Anyone must be able to stop this robotic mower with a slap on its top. The button slides in a recess and works a sealed switch beneath. Datum: the guide's axis on the recess floor; x forward, z up.

- Recess: five-sided, with corners at (−16, ±46), (20, ±22) and (38, 0), plus 0.6 mm all round.
- Guide: a moulded ASA tube of 12.2 mm with a bore of 8.4 mm that widens to 8.9 mm at the top, from z = −10.5 to 18.
- Return spring round the tube: 15.4 mm outside, its top at z = 22.5 at rest, pushing with about 5 N.
- From below come a 12 mm washer, which stops the rise at z = −10.5, and a 4.2 mm thread-forming screw, 13 mm long, whose head pushes the switch.
- The switch opens after 1.5 mm; stroke 3 mm.
- Slaps of 200 N, anywhere on the button.
- Full sun and rain; must be seen at once.
- 20,000 a year.

The button must work wherever it is hit. At its far corner a hand presses 49 mm off the axis. Dry ASA on ASA has friction of about 0.4, and in a guide 28.5 mm long 2 x 0.4 x 49 / 28.5 = 1.4, above 1: left dry, the stem jams there and the mower runs on. The stem must therefore be greased at assembly, with a water-resistant silicone grease that doesn't attack ASA. With friction of 0.2 at most, 2 x 0.2 x 49 / 28.5 = 0.69, below 1, and the stem slides. It would jam from 0.29 on, so presses at that corner must still be tried after weathering.

Moulded ASA keeps its red in the sun. The cap fills the recess and its hem stands 3 mm above the floor. A slap in the middle therefore lands on the hem after the full stroke, twice what the switch needs, and never on the switch. At the far corner the stem's play of 0.5 mm tips the hem down by 0.5 x 49 / 28.5 = 0.9 mm, so the switch gets 2.1 mm there, still more than its 1.5 mm.

A wedge rises from the cap to z = 25, so that a hand finds it without looking. Cap and wedge are hollow, with walls of 2 to 3.3 mm, thickest in the wedge's sloping sides, and round inside corners. The spring bears under the roof of the wedge.

The stem, 7.9 mm at its end and slightly thicker above, is moulded on and bored through most of its length. That takes the screw and lessens the sink mark on top. A faint ring can still show, since the stem's wall is 2.7 mm thick at its root and the roof only 2.5 mm; a textured top hides it.

CAD program (FreeCAD, mm):

```python
"""Stop button. A wedge on a five-sided cap; its stem runs in the guide, and a screw with a washer holds it there. The brief's datum lies at (-8, 0, 236) here, with the same axes."""

import math
import FreeCAD as App
import Part
from FreeCAD import Vector

DRAFT = 1.2
THIN_COVE = 1.2
PILOT = 3.4
STOP, STOP_WEDGE = [(-24, 46), (12, 22), (30, 0)], ([(-23, 29), (17, 7)], [(-22, 22), (11, 5)])
STOP_X, STOP_Z, STOP_TOP, STOP_TRAVEL = -8, 248, 261, 3
STOP_FLOOR = 225.5
STOP_RECESS = 236


def tan(degrees):
    return math.tan(math.radians(degrees))


def both_sides(half):
    """A left half's points, followed by their mirror images."""
    return [*half, *((x, -y) for x, y in reversed(half) if y)]


def outline(points, z, r, grow=0):
    """A level convex polygon, clockwise, with corners of radius r, grown all round."""
    corners, edges = [], []
    radius = r + grow
    for k, point in enumerate(points):
        at, before, after = Vector(*point, z), Vector(*points[k - 1], z), Vector(*points[(k + 1) % len(points)], z)
        a, b = (at - before).normalize(), (after - at).normalize()
        bend = a.getAngle(b)
        at = at + (a + b).cross(Vector(0, 0, -1)) * (grow / (1 + a.dot(b)))
        reach = radius * math.tan(bend / 2)
        middle = at + (b - a).normalize() * (radius * (1 / math.cos(bend / 2) - 1))
        corners.append([at - a * reach, middle, at + b * reach])
    for corner, following in zip(corners, [*corners[1:], corners[0]]):
        edges.append(Part.Arc(*corner).toShape())
        edges.append(Part.LineSegment(corner[-1], following[0]).toShape())
    return Part.Wire(edges)


def between(low, high):
    """The solid through outlines of like edges: flat where these are straight, and ruled where they are round."""
    faces = [Part.Face(low), Part.Face(high)]
    for a, b in zip(low.Edges, high.Edges):
        if isinstance(a.Curve, Part.Circle):
            faces.append(Part.makeLoft([Part.Wire([a]), Part.Wire([b])], False, True).Faces[0])
        else:
            (a0, a1), (b0, b1) = [[v.Point for v in edge.Vertexes] for edge in (a, b)]
            faces.append(Part.Face(Part.makePolygon([a0, a1, b1, b0, a0])))
    return Part.makeSolid(Part.makeShell(faces))


def prism(points, z0, z1, r, grow=0):
    """That outline at z0, narrowing toward z1 by the draft."""
    return between(outline(points, z0, r, grow), outline(points, z1, r, grow - abs(z1 - z0) * tan(DRAFT)))


def pins(places, d, tip, root, draft):
    """Upright bosses or core pins, d across at the tip and wider toward the root."""
    length = abs(tip - root)
    return [Part.makeCone(d / 2, d / 2 + length * tan(draft), length, Vector(x, y, tip), Vector(0, 0, root - tip)) for x, y in places]


def rounded(shape, r, point):
    """The solid with the edge at that point, and all that run on from it, rounded."""
    spot = Part.Vertex(*point)
    return shape.makeFillet(r, [min(shape.Edges, key=lambda edge: edge.distToShape(spot)[0])])


def wedge(inset, z0):
    return Part.makeLoft([outline(both_sides(half), z, 4.5, -inset) for half, z in zip(STOP_WEDGE, (z0, STOP_TOP - inset))], True, True)


stem, hem = [(STOP_X, 0)], STOP_RECESS + STOP_TRAVEL

button = wedge(0, STOP_Z - 1)
top = max(button.Faces, key=lambda face: face.CenterOfMass.z)
button = button.makeFillet(1.5, top.Edges)
button = button.fuse(prism(both_sides(STOP), hem, STOP_Z, 3)).removeSplitter()
button = button.cut([
    rounded(prism(both_sides(STOP), hem - 1, STOP_Z - 2.5, 3.6, -2), THIN_COVE, (STOP[0][0], 0, STOP_Z)),
    rounded(wedge(2.5, STOP_Z - 3), THIN_COVE, (STOP_WEDGE[1][0][0], 0, STOP_TOP)),
])
button = button.fuse(pins(stem, 7.9, STOP_FLOOR, STOP_TOP - 2, 0.5)).removeSplitter()

# The edge in which the stem stands on the level face inside the wedge
root = Vector(STOP_X, 0, STOP_TOP - 2.5)
button = button.makeFillet(THIN_COVE, [e for e in button.Edges if isinstance(e.Curve, Part.Circle) and e.Curve.Center.distanceToPoint(root) < 0.01])
button = button.cut(pins(stem, PILOT - 0.3, STOP_TOP - 3, STOP_FLOOR - 1, 0.5))

result = button
Part.show(result)
```
